- Front leg of a 96 g toy drone, folded by hand. One on the left arm, one on the right: 400,000 a year.
- Datum: the pivot axis. A 1.4 mm screw passes through it, in a fork 3.0 mm wide.
- The arm's flat underside lies 3.7 mm above the axis, and stops the leg at both ends of its swing.
- Standing, the leg leans 15° inward, and the ground is 23.8 mm below the axis.
- Folding turns it 75.5° further inward, until it lies along the underside.
- A sprung wedge with 55° flanks holds the inner edge when standing. It sits on opposite faces of the left and right legs.
- Load: about 12 N on the sole before the wedge gives way; knocks on grass and floors.

The 3.7 mm above the pivot sets the width. At 7 mm, the rounded head has a radius of 3.5 mm and turns under the arm with 0.2 mm to spare. A shoulder on the outer edge reaches the full 3.7 mm and stops the leg at its 15° lean.

The sole lies 24.6 mm down the leg (23.8 ÷ cos 15°). It is cut 15° off square, so it stands flat on the table, and its corners are rounded by 1 mm.

I mould it in ABS, 3 mm thick to fill the fork, parted round its middle. Both faces have bevels 0.5 mm deep at the wedge's 55°. The wedge therefore finds the same seat from either face, and one shape serves left and right. The 1.6 mm hole turns freely on the screw.

The model, in FreeCAD:

```python
"""Leg, drawn upright: the pivot axis is Z, the sole lies toward -Y and the outer edge at +X.
Leant 15° inward to stand, its shoulder meets the arm's underside and its sole is level."""

import math
import FreeCAD as App
import Part
from FreeCAD import Vector

SMALL_CLEAR = 1.6
FRONT_Z = 27.5
FLANK = 55
LEG_WIDTH, LEG_T, LEG_PIVOT, LEG_LEAN = 7, 3, (1.8, -3.7), 15
LEG_BEVEL = 0.5
SOLE_R = 1


def cos(degrees):
    return math.cos(math.radians(degrees))


def tan(degrees):
    return math.tan(math.radians(degrees))


def arc(centre, radius, start, end):
    """Arc about centre, from one angle to another in degrees."""
    points = []
    for angle in (start, (start + end) / 2, end):
        a = math.radians(angle)
        points.append(centre + Vector(radius * math.cos(a), radius * math.sin(a), 0))
    return Part.Arc(*points).toShape()


def line(start, end):
    return Part.LineSegment(start, end).toShape()


half, rise = LEG_WIDTH / 2, LEG_WIDTH / 2 * tan(LEG_LEAN)
length, shoulder = (FRONT_Z + LEG_PIVOT[1]) / cos(LEG_LEAN), -LEG_PIVOT[1] / cos(LEG_LEAN)
bottom = -LEG_T / 2

# The sole's corners are rounded, tangent to the sides and to the sloping sole
inner_centre = Vector(-half + SOLE_R, -rise - length + SOLE_R * tan(45 + LEG_LEAN / 2), bottom)
outer_centre = Vector(half - SOLE_R, rise - length + SOLE_R * tan(45 - LEG_LEAN / 2), bottom)
back = arc(Vector(0, 0, bottom), half, 90 + LEG_LEAN, 180)
inner = arc(inner_centre, SOLE_R, 180, 270 + LEG_LEAN)
outer = arc(outer_centre, SOLE_R, 270 + LEG_LEAN, 360)
tip = Vector(half, shoulder + rise, bottom)

outline = Part.Wire([
    back,
    line(back.Vertexes[-1].Point, inner.Vertexes[0].Point),
    inner,
    line(inner.Vertexes[-1].Point, outer.Vertexes[0].Point),
    outer,
    line(outer.Vertexes[-1].Point, tip),
    line(tip, back.Vertexes[0].Point),
])
leg = Part.Face(outline).extrude(Vector(0, 0, LEG_T))

# Bevel both rims: LEG_BEVEL down the sides, less across the flat faces
rims = [e for e in leg.Edges if abs(e.CenterOfMass.z) > LEG_T / 2 - 0.01]
leg = leg.makeChamfer(LEG_BEVEL, LEG_BEVEL / tan(FLANK), rims)

leg = leg.cut(Part.makeCylinder(SMALL_CLEAR / 2, LEG_T + 2, Vector(0, 0, bottom - 1)))

result = leg
Part.show(result)
```
